- Job: carries a glazed Kovar sleeve and an earthed screen on a vacuum port. Depths run from the sealing face, of circular lay; sizes are diameters.
- Port, ISO-K100: outside 130 mm, rim 12 to 12.5 thick. Centring groove 90 to 102, 4.5 deep. In the back face, claw groove 115 to 125, 2 deep. Rim groove R1.5, centred at depth 5.2.
- Sleeve, entering from behind: end 69.5, closing at 30° to the axis to 69.1 at depth 0, joined gas-tight there; wall 0.6. Its 78 mm cup starts at depth 7.25. Stay 0.4 mm clear of the cup.
- Kovar: 5.15 ppm/K, 138 GPa, hot yield about 270 MPa.
- Screen: 88 mm disc, welded flat at depth 0 by 4.5 mm spots on a 79 mm circle.
- Load: 411 N from the sleeve, toward the chamber.
- High vacuum inside, -20 to 200 °C.
- 300 a year.

The bake decides the shape. Stainless steel 304 welds well and is clean in vacuum, but grows about 12 ppm/K more than the sleeve. Over 180 K, a solid bore would strain the sleeve to 11.85e-6 × 180 × 138 GPa = 294 MPa, past yield.

So a trepan, 1.6 mm wide and 5.4 deep, frees a weld lip 0.7 thick that gives with the sleeve. Its outside is 71 mm. The 69.6 bore has a lead-in cone behind and a seat closing to 69.1 in front, which stops the sleeve flush. The lead-in thins the lip's foot to 0.5 mm, its weakest place.

A pocket 79 across and 6 deep clears the cup by 0.5 mm at the side and 0.85 in front. The rim is 12.4 thick, which leaves a 1.0 mm web under the trepan.

The air side is turned and the face grooves are milled. The sealing face is turned last, for circular lay, with the screen's land in the same plane.

CAD program (CadQuery, mm):

```python
"""Flange. Air side on z = 0, sealing face up."""

from math import hypot, radians, tan
import cadquery as cq

FLANGE_D = 130
FLANGE_T = 12.4
RIM_CHAMFER = 0.6
EDGE_BREAK = 0.3
RECESS_D = 102  # takes the ISO100 centring ring
RECESS_DEPTH, RECESS_R = 4.5, 0.76  # ISO-K depth and floor radius
LAND_D = 90  # carries the screen, flush with the sealing face
CLAW_OD, CLAW_ID, CLAW_R = 125, 115, 1.5  # takes the ISO-K claw clamps
CLAW_DEPTH = 2  # ISO-K depth
COLLAR_R, COLLAR_Z = 1.5, 7.2  # takes the retaining ring of an ISO 1609 bolting collar
POCKET_D = 79
POCKET_DEPTH = 6  # keeps the flange off the glass seal
SHOULDER_R = 0.4
WELD_LIP_D = 71
WELD_D = 69.6  # its bore
TREPAN_W = 1.6
TREPAN_DEPTH = 5.4
LEAD_D, SEAT_D, CONE_ANGLE = 71, 69.1, 30  # one cone leads the sleeve in, the other stops it flush
CONE_RISE = 0.5 / tan(radians(CONE_ANGLE))  # for each mm of diameter
LEAD_Z = POCKET_DEPTH + (LEAD_D - WELD_D) * CONE_RISE
SEAT_Z = FLANGE_T - (WELD_D - SEAT_D) * CONE_RISE


def corners(section, *places):
    """The half section with its corners at each (diameter, height) selected."""
    return section.reset().vertices().filter(
        lambda v: any(hypot(v.X - d / 2, v.Y - z) < 1e-3 for d, z in places)
    )


# Ring with the window pocket, the lead-in, the weld bore and the sleeve's seat
section = cq.Sketch().polygon([
    (POCKET_D / 2, 0), (FLANGE_D / 2, 0), (FLANGE_D / 2, FLANGE_T), (SEAT_D / 2, FLANGE_T),
    (WELD_D / 2, SEAT_Z), (WELD_D / 2, LEAD_Z),
    (LEAD_D / 2, POCKET_DEPTH), (POCKET_D / 2, POCKET_DEPTH), (POCKET_D / 2, 0),
])

section = (
    section
    # Centring groove
    .push([((RECESS_D + LAND_D) / 4, FLANGE_T)])
    .rect((RECESS_D - LAND_D) / 2, 2 * RECESS_DEPTH, mode="s")
    # Claw groove
    .push([((CLAW_OD + CLAW_ID) / 4, 0)])
    .rect((CLAW_OD - CLAW_ID) / 2, 2 * CLAW_DEPTH, mode="s")
    # Collar groove
    .push([(FLANGE_D / 2, COLLAR_Z)])
    .circle(COLLAR_R, mode="s")
    # Trepan round the weld lip
    .push([((WELD_LIP_D + TREPAN_W) / 2, FLANGE_T)])
    .rect(TREPAN_W, 2 * TREPAN_DEPTH, mode="s")
)

section = corners(section, (RECESS_D, FLANGE_T - RECESS_DEPTH),
                  (LAND_D, FLANGE_T - RECESS_DEPTH)).fillet(RECESS_R)
section = corners(section, (CLAW_OD, CLAW_DEPTH), (CLAW_ID, CLAW_DEPTH)).fillet(CLAW_R)
section = corners(section, (POCKET_D, POCKET_DEPTH)).fillet(SHOULDER_R)
section = corners(section, (FLANGE_D, 0), (FLANGE_D, FLANGE_T)).chamfer(RIM_CHAMFER)
section = corners(section, (RECESS_D, FLANGE_T), (LAND_D, FLANGE_T), (CLAW_OD, 0), (CLAW_ID, 0),
                  (FLANGE_D, COLLAR_Z - COLLAR_R), (FLANGE_D, COLLAR_Z + COLLAR_R),
                  (POCKET_D, 0)).chamfer(EDGE_BREAK)

result = cq.Workplane("XZ").placeSketch(section.reset()).revolve(360, (0, 0, 0), (0, 1, 0))
```
